Six coil ends of a three-phase servo motor meet in one star point. This part joins them.

- It lies in a groove of an insulating ring: mean radius 41.8 mm, 1 mm wide and 2 mm deep, running from 181.5° to 448.5°.
- Wires of 0.8 mm rise beside the groove at radius 42.65. In order round the ring they are: 186° (phase W), 204° (U), 306° (V), 324° (W), 426° (U) and 444° (V).
- Each wire carries 4.7 A continuously and 14.5 A at peak.
- The wires are joined on by heat, which must stay at least 1 mm above the ring's top.
- An earthed metal bracket lies 9.6 mm above the groove's floor. Three bosses, 10 mm across at radius 47, come down to 5.6 mm at 45°, 165° and 285°, and six ribs, 3.5 mm wide, to 6.6 mm at 15° and every 60° from there.
- The next conductor's near face is at radius 45.2, and 3 mm must stay free between the two.
- 8,000 a year, in surroundings of up to 150 °C.

Copper strip, 0.8 thick and 2 high, stands on edge in the groove. Its section is 1.6 mm². Taken round the ring, the three phase currents cancel after every third wire, so no section carries more than one wire's 4.7 A: 2.9 A/mm².

The bar is blanked flat, about 194 mm long, with all six tangs on one edge, and then rolled to a mean radius of 41.8. It spans 266° and ends 3 mm beyond the outer tangs' centres, which leaves 0.3 mm to each end of the groove. Its outer face at radius 42.2 keeps the 3 mm to the next conductor.

Each tang is 3.4 wide and 5.2 high from the lower edge, which leaves 4.4 mm to the bracket above it. Under a boss only 0.4 mm would be left between live copper and earth, but none stands over a tang: the bosses are 10 mm to the side, and the ribs a little over 3 mm. A fork 0.85 wide and 1.6 deep takes the wire, which is bent over into it and fused. The fork's bottom stands 1.6 mm above the ring's top, so the heat stays off the plastic.

The part in build123d (millimetres):

```python
"""Star bar. Its lower edge lies on z = 0 and it starts on +x; in the ring it is turned by 181.9 degrees about z."""

from math import cos, degrees, radians, sin
from build123d import *

SLOTS = 12
BAR_T = 0.8
BAR_H = 2
BAR_END = 3
BAR_FIRST, BAR_PITCH = 41.8, 3.8  # 3 between the phases
BAR_R = {bar: BAR_FIRST + k * BAR_PITCH for k, bar in enumerate("NUVW")}
COIL_TANG, SUPPLY_TANG = (3.4, 5.2, 0.85, 1.6), (4.2, 6.2, 1.7, 2)  # width, height, and the fork's width and depth
SUPPLY_ANGLE = {"U": 116.5, "V": 109, "W": 102.5}  # where the phase bars are fed; the star bar has no such tang
BAR_OPEN = {"N": 135, "U": 70, "V": 0, "W": 270}  # an angle within each bar's gap
PHASES = "UVWUVW"  # of the six pairs of neighbouring coils; the two coils of a pair are wound opposite ways
FIRST_PAIR, LEAD_ANGLE, LEAD_BESIDE = 30, 6, 0.85  # the first pair's tooth; a coil's lead lies off the middle of its tooth, beside its bar


def polar(r, angle):
    return r * cos(radians(angle)), r * sin(radians(angle))


def coil_leads():
    """(bar, radius, angle) of the coils' leads. A pair of coils lies between its phase bar and the star bar; every other pair is fed from its far end, as ten poles need."""
    pitch, leads = 360 / SLOTS, []
    for pair, phase in enumerate(PHASES):
        ends = (FIRST_PAIR + 2 * pair * pitch - LEAD_ANGLE, FIRST_PAIR + (2 * pair + 1) * pitch + LEAD_ANGLE)
        leads += [(phase, BAR_R[phase] - LEAD_BESIDE, ends[pair % 2]), ("N", BAR_R["N"] + LEAD_BESIDE, ends[1 - pair % 2])]
    return leads


def bar_layout(name):
    """The angle at which a bar starts, its arc, and its tangs as (angle from the start, sizes)."""
    tangs = [(angle, COIL_TANG) for to, _, angle in coil_leads() if to == name] + [(angle, SUPPLY_TANG) for to, angle in SUPPLY_ANGLE.items() if to == name]
    tangs = sorted((BAR_OPEN[name] + (angle - BAR_OPEN[name]) % 360, tang) for angle, tang in tangs)
    end = degrees(BAR_END / BAR_R[name])
    start = tangs[0][0] - end
    return start, tangs[-1][0] + end - start, [(angle - start, tang) for angle, tang in tangs]


name = "N"

r, (_, arc, tangs) = BAR_R[name], bar_layout(name)
with BuildPart() as strip:
    for start, span, height in [(0, arc, BAR_H), *[(angle - degrees(w / 2 / r), degrees(w / r), h) for angle, (w, h, _, _) in tangs]]:
        with BuildSketch(Plane.XZ.rotated((0, 0, start))):
            with Locations((r, 0)):
                Rectangle(BAR_T, height, align=(Align.CENTER, Align.MIN))
        revolve(axis=Axis.Z, revolution_arc=span)
    for angle, (_, height, fork, depth) in tangs:
        with Locations(Location((*polar(r, angle), height), angle)):
            Box(2 * BAR_T, fork, 2 * depth, mode=Mode.SUBTRACT)

result = strip.part
```
